Two facing halves, of which this is one, form the turning member of a ladder hinge that locks under 540 Nm, outdoors. From the pivot, a 12 mm journal, the rail runs toward -x: its 57 x 22 mm hollow starts at x = -62, centred on y = -33, with 6 mm rivets at (-72, -17), (-110, -17) and (-110, -49). A lock bar, 5 mm thick at radius 38 and 6 mm at 48, sloped on its anticlockwise flank, must enter at -37°, 38° and 108° and lifts to radius 48; the fixed covers' inside faces lie 8.85 mm from the mid-plane, where a 1.5 mm plate turns inside with teeth that must stand proud of the rim at radius 47.5, and a 5 x 3 mm tenon, turned 20° from x, passes through at (-24.9, 1.1). The yearly number is 120,000.

At 42 mm radius the bar presses with 540 / 0.042 = 12.9 kN. A flat 2 mm disc would offer only 8 x 2 mm a notch. I draw the disc as a pan, so that its turned-down rim bears too: about 47 mm² over both halves, or 273 MPa, which S355 stands.

The rim is at 46 mm radius. The bar reaches 8 mm in, clears it by 2 mm when lifted, and the plate's teeth stand 1.5 mm proud. The three notches follow the bar's taper with 0.06 mm a side, and their round roots lie deeper than the bar ever goes. Round the disc the rim stops 1.1 mm short of the mid-plane, which leaves a 2.2 mm slit for the teeth.

The disc's face lies 0.35 mm inside the cover. Beyond it the sheet steps out to fill the rail's hollow. The shell is drawn first, then pierced and trimmed with its notches, and zinc plated.

The part in CadQuery (millimetres):

```python
"""Inner shell. Half of the hollow, notched disc; its rim stands back to let the control plate's teeth out."""

from math import cos, radians, sin, sqrt, tan
import cadquery as cq

LEAN = 17.5
RAIL_D = 60
RAIL_T = 25.5
WALL, RAIL_SIDE = 1.5, 1.75  # the rail's wide walls are thicker, for the rivets to bear on
SHANK_HOLE = 6.1
RIVET_ROWS, RIVET_OFF = (72, 110), 16
FOUR = [(x, y) for x in RIVET_ROWS for y in (RIVET_OFF, -RIVET_OFF)]  # +Y is the pivot's side
THREE = [(-x, y) for x, y in FOUR if (x, y) != (RIVET_ROWS[0], -RIVET_OFF)]
SHEET = 2
OFFSET = 33  # pivot to the rail's centre line
JOURNAL = 12
PIVOT_PLAY = 0.1
SHANK_PLAY, SHANK_END, LEAD_IN = 0.3, 124, 2.5  # the shank is trimmed within its rounded end, which leads it into the rail
HALF, SHANK_D = (RAIL_T - SHANK_PLAY) / 2 - RAIL_SIDE, RAIL_D - 2 * WALL - SHANK_PLAY  # half a shank's thickness, and its depth
FRONT, BACK = -OFFSET + SHANK_D / 2, -OFFSET - SHANK_D / 2
DRAW_R, DRAW_OVER, SEAM = 4.5, 8, 0.1  # corner radius, trimming stock, rim short of the middle plane until the rivets draw it shut
COVER_R = 47.5
DISC_R, DISC_HALF, DISC_SLANT = 46, HALF - SHEET - 0.35, -60
STEP_IN, STEP_OUT = 49.5, 54  # where the inner member swells to the shank's thickness
LOCKS = (0, 75, 180 - 2 * LEAN)  # folded from straight: ladder, trestle, A-frame
PAWL_WAY = -37
NOTCH_R = 38
PAWL_T = 6
PAWL_L = 10
WEDGE, NOTCH_GAP = 6, 0.06  # the wedge's angle, all on its +Y side, and the notch's allowance a side
PAWL_BACK = NOTCH_R + PAWL_L
PLATE_T = 1.5
SLIT, SLIT_END = PLATE_T + 0.7, -30
WINDOW_WAY = 200
WINDOW_AT = 23
STOP_T = 3
STOP_TENON = 5
PLATE_SPRING = dict(wire=0.6, outer=6.5, active_coils=8, free_length=23, fitted_length=16)
WINDOW_END = PLATE_SPRING["fitted_length"] / 2


def inner_form():
    """The solid form of a hinge shell: disc and shank, under a turned crown line (r, z)."""
    touch = (DISC_R * cos(radians(DISC_SLANT)), DISC_R * sin(radians(DISC_SLANT)))
    knuckle = ((DISC_R**2 - BACK * touch[1]) / touch[0], BACK)
    throat = (-sqrt(DISC_R**2 - FRONT**2), FRONT)
    far = -(SHANK_END + LEAD_IN)
    plan = (
        cq.Workplane("XY", origin=(0, 0, -DRAW_OVER))
        .moveTo(*throat)
        .lineTo(far, FRONT)
        .lineTo(far, BACK)
        .lineTo(*knuckle)
        .lineTo(*touch)
        .threePointArc((0, DISC_R), throat)
        .wire()
        .extrude(DRAW_OVER + 2 * HALF)
    )
    plan = plan.edges("|Z and <X").fillet(DRAW_R + 2)
    for corner in (knuckle, throat):
        plan = plan.edges("|Z").edges(cq.selectors.NearestToPointSelector((*corner, 0))).fillet(15)

    crown = (
        cq.Sketch()
        .polygon([
            (0, -DRAW_OVER),
            (2 * SHANK_END, -DRAW_OVER),
            (2 * SHANK_END, HALF),
            (STEP_OUT, HALF),
            (STEP_IN, DISC_HALF),
            (0, DISC_HALF),
            (0, -DRAW_OVER),
        ])
        .vertices(cq.selectors.NearestToPointSelector((STEP_OUT, HALF, 0)))
        .fillet(6)
        .reset()
        .vertices(cq.selectors.NearestToPointSelector((STEP_IN, DISC_HALF, 0)))
        .fillet(3)
        .reset()
    )
    form = plan.intersect(
        cq.Workplane("XZ").placeSketch(crown).revolve(360, (0, 0, 0), (0, 1, 0))
    )
    walls = form.faces().filter(lambda f: abs(f.normalAt().z) < 0.01)
    return walls.edges().filter(lambda e: e.BoundingBox().zmin > 0).fillet(DRAW_R)


def flank(radius):
    """The point at that radius on the seated pawl's sloping flank."""
    return radius, PAWL_T / 2 - (PAWL_BACK - radius) * tan(radians(WEDGE))


def wedge_opening():
    """A notch or slot: the wedge's flanks, from a round root that the wedge never reaches to the mouth's corners."""
    root = NOTCH_R - 3
    return (
        cq.Workplane("XY")
        .polyline([(root, -PAWL_T / 2), (COVER_R, -PAWL_T / 2), flank(COVER_R), flank(root)])
        .close()
        .offset2D(NOTCH_GAP, "intersection")
        .extrude(2 * HALF)
        .edges("|Z and <X")
        .fillet(2.2 + NOTCH_GAP)
    )


shell = inner_form().faces("<Z").shell(-SHEET)
shell = shell.intersect(
    cq.Workplane("XZ")
    .polyline([
        (-SHANK_END, SEAM),
        (SLIT_END - SLIT, SEAM),
        (SLIT_END, SLIT / 2),
        (COVER_R, SLIT / 2),
        (COVER_R, 2 * HALF),
        (-SHANK_END, 2 * HALF),
    ])
    .close()
    .extrude(SHANK_END, both=True)
)

pivot = cq.Workplane("XY").circle((JOURNAL + PIVOT_PLAY) / 2).extrude(2 * HALF)
rivets = (
    cq.Workplane("XY")
    .pushPoints([(x, y - OFFSET) for x, y in THREE])
    .circle(SHANK_HOLE / 2)
    .extrude(2 * HALF)
)
stop = (
    cq.Workplane("XY")
    .transformed(rotate=(0, 0, WINDOW_WAY))
    .center(WINDOW_AT, -WINDOW_END - STOP_T / 2)
    .rect(STOP_TENON + 0.2, STOP_T + 0.2)
    .extrude(2 * HALF)
)
shell = shell.cut(pivot).cut(rivets).cut(stop)

notch = wedge_opening()
for fold in LOCKS:
    shell = shell.cut(notch.rotate((0, 0, 0), (0, 0, 1), PAWL_WAY + fold))

result = shell
```
